- Presses a warped circuit board flat as a test head comes down, but must not touch a flat one.
- Datum: the head plate's underside. The plate is laminate, 10 mm thick, with a 4 mm through hole for each finger.
- With the head fully down, a flat board's top is 8.4 mm below the datum.
- The bare spot on the board for each finger is 3 mm across, in line with the hole.
- Worst load: the press's full 157 N on one finger, if something lies under it.
- The finger hangs point down and must not drop out. It should be replaceable without loose hardware.
- The board's lacquer must not be marked.
- Four per head, 40 a year.

Acetal is soft enough not to mark lacquer, and it turns cleanly from bar. The finger is 8.2 mm long below the plate, which leaves 0.2 mm over a flat board.

The body is 6 mm in diameter for 3 mm, then tapers to a 2 mm tip that fits the 3 mm spot. If one finger takes the whole 157 N, the tip sees 157 / 3.14 = 50 MPa, still below acetal's yield of about 65. The shoulder round the 4 mm hole spreads the same force over 15.7 mm², or 10 MPa on the laminate.

It is held by a spigot 9 mm long and 4.06 in diameter, pressed into the 4 mm hole. A groove 2 mm wide and 0.3 deep leaves a ring near the end that bites into the hole, so the finger needs no screw or glue. The spigot ends 1 mm inside the plate, and a worn finger can be pushed out from above.

CAD program (build123d, mm):

```python
"""Push finger. Flattens a warped board, and just clears a flat one; it is fitted tip down"""

from build123d import *

GROOVE_TOOL_W = 2
BARB_L, BARB_DEPTH = 2.5, 0.3
WORK_T = 1.6
WORK_H = 20
HEAD_H = 30
FINGER_D = 6
FINGER_SPIGOT = 4
FINGER_SPIGOT_L = 9
FINGER_FIT = 0.06
FINGER_GAP = 0.2


def turned(*outline):
    """A round body about z, from its (radius, z) outline."""
    with BuildSketch(Plane.XZ) as section:
        Polygon(*outline, align=None)
    revolve(section.sketch, Axis.Z)


def spigot(d, length):
    """The outline of a pressed spigot under z = 0."""
    r = d / 2
    return (0, -length), (r - 0.4, -length), (r, 1 - length), (r, 0)


def barbed_spigot(d, length):
    """A plastic spigot, on which a groove leaves a ring that bites."""
    r, root, barb = d / 2, d / 2 - BARB_DEPTH, BARB_L - length
    top = barb + GROOVE_TOOL_W
    return *spigot(d, length)[:3], (r, barb), (root, barb), (root, top), (r, top), (r, 0)


r, length = FINGER_D / 2, HEAD_H - WORK_H - WORK_T - FINGER_GAP
with BuildPart() as finger:
    turned(*barbed_spigot(FINGER_SPIGOT + FINGER_FIT, FINGER_SPIGOT_L), (r, 0), (r, 3), (1, length), (0, length))

result = finger.part
```
